Please design the lower half of a toy quadcopter's folding front arm, with its landing leg. Datum: hinge axis, x toward the rotor, z down from the seam with the upper half.

- Hinge: post 10.9 to 11 mm, passing four 0.6 mm leads sideways. A fixed disc faces the arm at z 4.5; its radial ridge is 0.65 high, 0.6 wide at the tip, with 50° flanks, 20° from mid-swing. Swing 120°; the 9.6 mm wide root meets the stops.
- Rotor axis x 69; the ground is at z 47.
- Motor: 8 mm, axis x 60, down to z 13.2; needs air.
- Gear frame: underside z 0.5, screws x 52.5, y ±3.5; spokes held 8.3 mm from the rotor axis, ±75° from outward.
- Upper half: pod radius 10.8; 3.2 mm boss at x 17, 0.6 deep, screwed from below; a tongue 5.4 mm wide reaches down to z 4.4 in the pod's wall, at its outer end.
- Lamp board: 18 x 6 x 0.8, x 33, holes ±6.8; shines down.

The rotor hub is pressed on last, from above. Lift: 0.46 N at full throttle. We need 200,000 a year.

Leg, pod and beam are one ABS moulding, cored hollow from the seam, so the whole shape leaves the mould in one direction. Walls are 1 mm, and 0.9 mm in the leg.

The beam is shallow at the hinge, where it must fit the housing. Between x 29 and 50 it widens from 9.6 to 13 mm and deepens from 4.3 to 9.5 mm to meet the pod. The leg tapers from 13 mm to 7.2 mm at the foot.

A bulkhead at x 8 backs the root where it strikes its stops. The eye has two grooves for the disc's ridge, each 2.5° past its stop, so the ridge keeps pressing the arm against the stop.

A window on each side of the motor lets the rotor's downwash through. Ribs pinch the frame's spokes. A 2.2 mm hole in the foot admits a pin that backs the rotor shaft while the hub is pressed on.

The part in build123d (millimetres):

```python
"""Front arm."""

import math
from functools import cache
from build123d import *

THIN = 0.9
WALL = 1.0
DRAFT, PIN_DRAFT, RIB = 1.0, 0.6, 1.0
CUT, KEEP = Mode.SUBTRACT, Mode.INTERSECT
PILOT_D, CLEAR_D, SINK_D = 1.1, 1.6, 3.0
BOSS_D, TUBE_D = 3.2, 4.9
ARM = 69  # hinge to rotor shaft
SWING = 120
FRONT_Z = 47
EYE_D, EYE_BORE, EYE_H = 14, 11.25, 4.3
POST_TOP = 4.5
WIRE_GAP_W, WIRE_GAP_H = 3.6, 1.4
DETENT_W, DETENT_H, DETENT_FLANK, DETENT_AT, DETENT_LEAD = 0.6, 0.65, 50, 20, 2.5  # the groove lies DETENT_LEAD degrees past each stop, more than the eye's play
ROOT_W, BEAM_W, BEAM_R = 4.8, 6.5, 2.2
BEAM_BENDS, BULKHEAD_X, BULKHEAD_T = (29, 50), 8, 1.1
POD_R = 10.8
CUP_H = 9.5
LEDGE_R, LEDGE_OUT = 10, 2.1
NOTCH_W, NOTCH_H = 6, 4.9
LEG_R = 6.5
LEG_OUT = 2.4
FOOT_R = 3.6
WELL_R, WELL_H, WELL_BACK = 5.3, 15.7, 2.2
POD_SCREWS = [(ARM - 16.5, y) for y in (-3.5, 3.5)]
ROOT_SCREW_X, NEST = 17, 0.6  # the cover's boss nests in the arm
VENT_XS, VENT_Y, VENT_Z, ANVIL_D = (ARM - 13.6, ARM - 9.6), 2.4, 5.5, 2.2
LIGHT_X = 33
LIGHT_T = 0.8
LIGHT_Z = 0.8
LIGHT_PEGS, LIGHT_PEG_HOLE = (-6.8, 6.8), 1.6
MODULE = 0.3
PINION_TEETH = 10
GEAR_TEETH = 50
CENTRES = MODULE * (PINION_TEETH + GEAR_TEETH) / 2
MOTOR_L = 16
MOTOR_TOP = 2.8
FRAME_T = 1
SPOKE_ANGLES = (-75, 75)
CLAMP_R = 8.3


def tan(angle):
    return math.tan(math.radians(angle))


def rect(x0, x1, y0, y1, r=0):
    return [(x0, y0, r), (x1, y0, r), (x1, y1, r), (x0, y1, r)]


def outline(corners, inset=0.0):
    """A closed wire through corners (x, y, radius), counter-clockwise, moved inward by inset."""
    points, edges, ends = [Vector(c[0], c[1]) for c in corners], [], []
    for k, here in enumerate(points):
        come, go = (here - points[k - 1]).normalized(), (points[(k + 1) % len(points)] - here).normalized()
        turn = math.atan2(come.cross(go).Z, come.dot(go))
        left = Vector(-come.Y - go.Y, come.X + go.X).normalized()
        tip, hand = here + left * (inset / math.cos(turn / 2)), math.copysign(1, turn)
        r = max(corners[k][2] - hand * inset, 0.2) if corners[k][2:] and corners[k][2] else 0
        run = r * math.tan(abs(turn) / 2)
        ends.append((tip - come * run, tip + left * (hand * r * (1 / math.cos(turn / 2) - 1)), tip + go * run, r))
    for k, (a, middle, b, r) in enumerate(ends):
        if r:
            edges.append(Edge.make_three_point_arc(a, middle, b))
        if (ends[(k + 1) % len(ends)][0] - b).length > 1e-6:
            edges.append(Edge.make_line(b, ends[(k + 1) % len(ends)][0]))
    return Wire(edges)


def prism(corners, z0, z1, lean=0.0, level=None, inset=0.0):
    """A drafted extrusion: the outline holds at level (z0 if left out) and leans inward, going up, by lean."""
    level = z0 if level is None else level
    return Solid.make_loft([Pos(0, 0, z) * outline(corners, inset + (z - level) * tan(lean)) for z in (z0, z1)], ruled=True)


def rib(corners, tip, root, draft=PIN_DRAFT):
    """A rib, or the steel of a slot: its outline holds at the tip and grows toward the root."""
    return prism(corners, min(tip, root), max(tip, root), math.copysign(draft, tip - root), tip)


def pin(d, tip, root, draft=PIN_DRAFT):
    """A boss, or the core pin of a hole: d at the tip, growing toward the root."""
    plane = Plane((0, 0, tip), z_dir=(0, 0, root - tip))
    height = abs(root - tip)
    return Solid.make_cone(d / 2, d / 2 + height * tan(draft), height, plane) if draft else Solid.make_cylinder(d / 2, height, plane)


def across(profile, x0=-60, x1=60):
    """A side profile (y, z), counter-clockwise, extruded along x."""
    return Solid.extrude(Plane.YZ.offset(x0) * Face(outline(profile)), (x1 - x0, 0, 0))


def block(x0, x1, y0, y1, z0, z1):
    return Solid.make_box(x1 - x0, y1 - y0, z1 - z0, Plane((x0, y0, z0)))


def screw_sink(joint, mouth):
    """Counterbore and clearance hole for a screw that clamps one wall's thickness against the joint."""
    way = math.copysign(1, mouth - joint)
    return pin(SINK_D, joint + way * WALL, mouth) + pin(CLEAR_D, joint - way * 0.5, joint + way * 2, 0)


def pilot(bottom, joint):
    """The cored hole of a thread-forming screw, open at the joint."""
    return pin(PILOT_D + 0.04 - 2 * abs(joint - bottom) * tan(PIN_DRAFT), bottom, joint + math.copysign(0.5, joint - bottom))


def beam(height, wall=0.0):
    """The arm's hollow beam, which deepens and widens toward the pod."""
    sections = []
    for x, half, high in ((0, ROOT_W, EYE_H), (BEAM_BENDS[0], ROOT_W, EYE_H), (BEAM_BENDS[1], BEAM_W, height), (ARM, BEAM_W, height)):
        foot, top = half + 2 * tan(DRAFT), half - high * tan(DRAFT)
        sections.append(Plane.YZ.offset(x) * outline([(-foot, -2), (foot, -2), (top, high, BEAM_R), (-top, high, BEAM_R)], wall))
    return Solid.make_loft(sections, ruled=True)


def pod(height, edge, wall=0.0):
    with BuildPart() as drum:
        add(pin(2 * (POD_R - wall - (height - wall) * tan(DRAFT)), height - wall, -1 - wall, DRAFT))
        fillet(drum.edges().sort_by(Axis.Z)[-1], max(edge - wall, 0.3))
    return Pos(ARM, 0) * drum.part


def wire_gap():
    return rib(rect(EYE_BORE / 2 - 1, BULKHEAD_X + 2, -WIRE_GAP_W / 2, WIRE_GAP_W / 2), WIRE_GAP_H, -1)


def eye_bore():
    return pin(EYE_BORE, EYE_H + 1, -1)


def detent(inner, outer, deeper=0.0):
    """A radial ridge with sloping flanks that hangs from z = 0; a little deeper, it is the groove."""
    tip, root = DETENT_W / 2 - deeper / tan(DETENT_FLANK), DETENT_W / 2 + (DETENT_H + 0.1) / tan(DETENT_FLANK)
    return across([(-tip, -DETENT_H - deeper), (tip, -DETENT_H - deeper), (root, 0.1), (-root, 0.1)], inner, outer)


def arm_half(skin, room):
    """Shells one half, and gives it its eye with the two detent grooves, and the bulkhead that backs its stops."""
    eye = pin(EYE_D - 0.1, EYE_H, -1, DRAFT)
    groove = Pos(0, 0, POST_TOP) * detent(EYE_BORE / 2 - 0.3, EYE_D / 2 + 0.15, 0.1)
    bulkhead = rib(rect(BULKHEAD_X, BULKHEAD_X + BULKHEAD_T, -ROOT_W, ROOT_W), 0, EYE_H) & beam(CUP_H, WALL / 2)
    with BuildPart() as half:
        add(skin)
        add(room, mode=CUT)
        add([eye, bulkhead])
        add([block(-20, 100, -20, 20, -5, 0), eye_bore(), wire_gap()], mode=CUT)
        add([Rot(0, 0, DETENT_AT + way * (SWING / 2 + DETENT_LEAD)) * groove for way in (-1, 1)], mode=CUT)
    return half.part


def leg(length, foot_r, wall=0.0):
    """A tapered leg under the pod; a short one is only a stub."""
    out, top_r = (LEG_OUT, LEG_R) if length > 20 else (0.8, foot_r + 1)
    start = CUP_H - 0.5 - wall
    with BuildPart() as cone:
        with BuildSketch(Plane.XY.offset(start)):
            with Locations((ARM + out, 0)):
                Circle(top_r - wall)
        with BuildSketch(Plane.XY.offset(length - wall)):
            with Locations((ARM + (length < 20) * 0.5, 0)):
                Circle(foot_r - wall)
        loft(ruled=True)
        if not wall:
            fillet(cone.edges().sort_by(Axis.Z)[-1], 0.6)
    return cone.part


def motor_well(wall=0.0):
    motor = ARM - CENTRES
    with BuildPart() as well:
        add(prism(rect(motor - WELL_BACK - WELL_R, motor + WELL_R, -WELL_R, WELL_R, WELL_R - 0.1), CUP_H - 0.5 - wall, WELL_H - wall, DRAFT, WELL_H, wall))
        fillet(well.edges().group_by(Axis.Z)[-1], 1.6 - wall)
    return well.part


def guard_notch():
    return rib(rect(ARM + POD_R - 2, ARM + POD_R + 3, -NOTCH_W / 2, NOTCH_W / 2), NOTCH_H, -1)


def light_window():
    return prism(rect(LIGHT_X - 3, LIGHT_X + 3, -1, 1, 0.9), 3, CUP_H + 1)


def motor_vents():
    """A window on each side of the motor's can, open to the rotor's downwash."""
    return [rib(rect(*VENT_XS, *sorted((way * VENT_Y, way * (POD_R + 1))), 1), VENT_Z, WELL_H + 1) for way in (-1, 1)]


def frame_clamps(tip, root):
    """The ribs of arm or cover that pinch the gear frame's spokes."""
    return [Pos(ARM, 0) * Rot(0, 0, angle) * rib(rect(CLAMP_R, POD_R, -RIB / 2, RIB / 2), tip, root) for angle in SPOKE_ANGLES]


def arm(length, foot_r, leg_wall):
    with BuildPart() as skin:
        add([beam(CUP_H), pod(CUP_H, 0.5), motor_well(), leg(length, foot_r)])
        add(Pos(ARM + LEDGE_OUT, 0) * pin(2 * LEDGE_R - 0.3, CUP_H, -1, DRAFT))
        add(rib(rect(ARM - 6, ARM - 1.5, -2, 2), WELL_H - 1.7, CUP_H - 0.5, DRAFT))
    with BuildPart() as fittings:
        add(Pos(ROOT_SCREW_X, 0) * pin(TUBE_D + 0.5, 0, CUP_H))
        with Locations([(LIGHT_X + x, 0) for x in LIGHT_PEGS]):
            add([pin(2.8, LIGHT_Z + LIGHT_T, CUP_H), pin(LIGHT_PEG_HOLE - 0.2, LIGHT_Z - 0.5, CUP_H, 0)])
        with Locations(POD_SCREWS):
            add(pin(BOSS_D, FRAME_T / 2, CUP_H))
        for x, y in POD_SCREWS:  # each boss joins the side wall
            add(rib(rect(x - 1.3, x + 1.3, *sorted((y, 2 * y))), FRAME_T / 2, CUP_H))
        add(beam(CUP_H, WALL / 2), mode=KEEP)
    with BuildPart() as half:
        add(arm_half(skin.part, [beam(CUP_H, WALL), pod(CUP_H, 0.5, WALL), motor_well(WALL), leg(length, foot_r, leg_wall)]))
        add(fittings.part)
        add([clamp & pod(CUP_H, 0.5, WALL / 2) for clamp in frame_clamps(FRAME_T / 2, CUP_H)])
        with Locations(POD_SCREWS):
            add(pilot(5, FRAME_T / 2), mode=CUT)
        with Locations((ROOT_SCREW_X, 0)):
            add([screw_sink(NEST, CUP_H), pin(BOSS_D + 0.12, NEST, -1)], mode=CUT)
        with Locations((ARM - CENTRES, 0)):  # a rib under the motor
            add(rib(rect(1.2, 1.2 + WALL, -1.2, 1.2), MOTOR_L - MOTOR_TOP + 0.15, WELL_H - WALL / 2))
        add(Pos(ARM, 0) * pin(ANVIL_D, length - 2, length + 1, 0), mode=CUT)  # a pin backs the shaft through it when the hub is pressed on
        add([guard_notch(), light_window(), *motor_vents()], mode=CUT)
    return half.part


@cache
def make_front_arm():
    return arm(FRONT_Z, FOOT_R, THIN)


result = make_front_arm()
```
